Design the 435 mm beam that carries a ball screw slide; 900 a year. Measure from the far end, on the underside's centreline.

- On top, 20 mm up: a rail 12 mm wide, starting 0.5 mm in, with 15 M3 screws from 8.5 mm at 25 mm pitch. They reach 6.5 mm below the rail. The rail's side at x = +6 sets its line, and that of a bearing bracket with a 12 mm tongue.
- The bracket: four M4 at x = ±12, 393.5 and 404.5 mm along. Screws enter 5.4 mm.
- A guide block passes 3 mm above the rail's seat.
- Both ends: plates with two M5 at x = ±12.5, 9.5 mm up, and 3 mm dowels at x = ±14.5, 16.5 mm up.
- Underneath: slot 6 nuts, anywhere along two lines 20 mm apart.
- Sides, 40 mm apart: nut bars 7.9 mm wide and 2.3 mm thick, 10 mm up.

One use holds the beam near its ends and twists it in the middle with 31 N m.

Nuts that fit anywhere along the beam call for continuous slots, and 900 beams use 390 m a year, so I extrude the section in 6063-T6 and saw it.

Twist decides the middle: a hollow up to 14 mm wide with an unbroken wall round it, since an open section would twist far more. Its roof is 6 mm thick, which gives the M3 rail screws two diameters of thread. Their tips run out into the hollow.

Two ribs 1.5 mm high flank the rail and stay under the guide block. The seat between them is milled 12.15 mm wide. The flank at x = +6 locates rail and tongue, and the other leaves 0.15 mm.

The lower slots have 6.2 mm mouths and the side slots 5 mm. Metal is left between them for the M5 threads, 12 mm deep in each end. The dowel holes are 2.98 mm, for a press fit.

The model, in build123d:

```python
"""Long beam."""

from collections import namedtuple
from build123d import *

LONG_STROKE = 300
DEAD_LENGTH = 151                                   # a module's length less its stroke
CORNER_R = 1
PRESS = 0.02
LEAD_IN = 0.3                                       # chamfer of a channel or of a shallow seat
ROOM = 0.15                                         # a piece is pushed against one flank of its channel; this is left at the other
Metric = namedtuple("Metric", "d pitch core clear cbore head key")
M3 = Metric(3, 0.5, 2.5, 3.4, 6.2, 5.5, 2.5)
M4 = Metric(4, 0.7, 3.3, 4.5, 7.5, 7, 3)
M5 = Metric(5, 0.8, 4.2, 5.5, 9.5, 8.5, 4)
DOWEL_D = 3
DOWEL_IN = 4.5
BEAM_W, BEAM_H = 40, 20
PORT_PITCH, PORT_H = 25, 9.5
PORT_TAP = (12, 15)                                 # thread and drill depth
DIE_R = 0.4                                         # least radius of the extrusion die
Slot = namedtuple("Slot", "mouth lip width depth bevel")
SIDE_SLOT = Slot(5, 1.2, 8.4, 3.8, 0)               # takes the slot bars
BASE_SLOT = Slot(6.2, 1.8, 11, 5.6, 2.2)            # takes 20-series slot 6 nuts, sliding or drop-in
BASE_SLOT_PITCH = 20
VOID = [(3, 7), (7, 10.5), (7, 14)]                 # half of the middle hollow; the wall round it is closed against twist
RIB_SPAN, RIB_H = 16, 1.5                           # the two ribs that flank the rail
RIB_GAP, SEAT_STOCK = 11.2, 0.4                     # as extruded: between them, and left on the rail's seat
END_DOWELS = [(-14.5, 16.5), (14.5, 16.5)]
RAIL_W = 12
RAIL_PITCH = 25
RAIL_EXTRA = 75                                     # a rail's length less the stroke
RAIL_START, RAIL_END_HOLE = 8.5, 8
PLATE_T = 8
SUPPORT_BACK = 64.5                                 # its stop face, from the module's motor end
SUPPORT_HOLES = [(x, y) for x in (-12, 12) for y in (15, 26)]
SUPPORT_TAP = (6.6, 7.7)                            # thread and drill depth in the beam


def module_length(stroke):
    return stroke + DEAD_LENGTH


def beam_length(stroke):
    return module_length(stroke) - 2 * PLATE_T


def support_at(stroke):
    return module_length(stroke) - SUPPORT_BACK


def rail_holes(stroke):
    """Along a rail, from its far end."""
    return [RAIL_END_HOLE + k * RAIL_PITCH for k in range((stroke + RAIL_EXTRA) // RAIL_PITCH)]


PORTS = [(side * PORT_PITCH / 2, PORT_H) for side in (-1, 1)]
FROM_EDGE = (Align.CENTER, Align.MIN)


def tapped_hole(size, thread, drill):
    CounterBoreHole(size.core / 2, size.d / 2, thread, drill)


def channel(width, depth, datum):
    """The section of a channel for a piece of this width, from its floor up; the flank on the datum side locates the piece."""
    flank = (width + ROOM) / 2
    half = [(flank, 0), (flank, depth - LEAD_IN), (flank + LEAD_IN, depth)]
    with BuildSketch() as section, Locations((-datum * ROOM / 2, 0)):
        Polygon(*half, *[(-u, v) for u, v in reversed(half)], align=None)
    return section.sketch


def slot_corners(slot):
    """Across the slot and into the beam, from one lip round to the other."""
    half = [(slot.mouth / 2, 0), (slot.mouth / 2, slot.lip), (slot.width / 2, slot.lip), (slot.width / 2, slot.depth - slot.bevel)]
    if slot.bevel:
        half.append((slot.width / 2 - slot.bevel, slot.depth))
    return half + [(-u, v) for u, v in reversed(half)]


def beam_section():
    """As extruded."""
    with BuildSketch() as section:
        RectangleRounded(BEAM_W, BEAM_H, CORNER_R, align=FROM_EDGE)
        rounded = [tuple(v) for v in section.vertices()]
        with Locations((0, BEAM_H)):
            Rectangle(RIB_SPAN, RIB_H, align=FROM_EDGE)
        with Locations((0, BEAM_H + SEAT_STOCK)):
            Rectangle(RIB_GAP, RIB_H, align=FROM_EDGE, mode=Mode.SUBTRACT)
        with GridLocations(BASE_SLOT_PITCH, 0, 2, 1):
            Polygon(*slot_corners(BASE_SLOT), align=None, mode=Mode.SUBTRACT)
        with Locations(*[Location((side * BEAM_W / 2, BEAM_H / 2), side * 90) for side in (-1, 1)]):
            Polygon(*slot_corners(SIDE_SLOT), align=None, mode=Mode.SUBTRACT)
        Polygon(*VOID, *[(-x, y) for x, y in reversed(VOID)], align=None, mode=Mode.SUBTRACT)
        fillet([v for v in section.vertices() if tuple(v) not in rounded], DIE_R)
    return section.sketch


stroke = LONG_STROKE

length = beam_length(stroke)
with BuildPart() as part:
    extrude(Plane.XZ * beam_section(), length, dir=(0, 1, 0))
    extrude(Plane.XZ * Pos(0, BEAM_H) * channel(RAIL_W, RIB_H, datum=1), length, dir=(0, 1, 0), mode=Mode.SUBTRACT)      # MGN12 rail
    with Locations((0, RAIL_START - PLATE_T, BEAM_H)), Locations(*[(0, y) for y in rail_holes(stroke)]):
        Hole(M3.d / 2, BEAM_H - VOID[-1][1])
    with Locations(Plane.XZ, Location((0, length, 0), (90, 180, 0))):
        with Locations(*PORTS):
            tapped_hole(M5, *PORT_TAP)
        with Locations(*END_DOWELS):
            Hole((DOWEL_D - PRESS) / 2, DOWEL_IN)
    with Locations((0, support_at(stroke) - PLATE_T, BEAM_H)), Locations(*SUPPORT_HOLES):
        tapped_hole(M4, *SUPPORT_TAP)

result = part.part
```
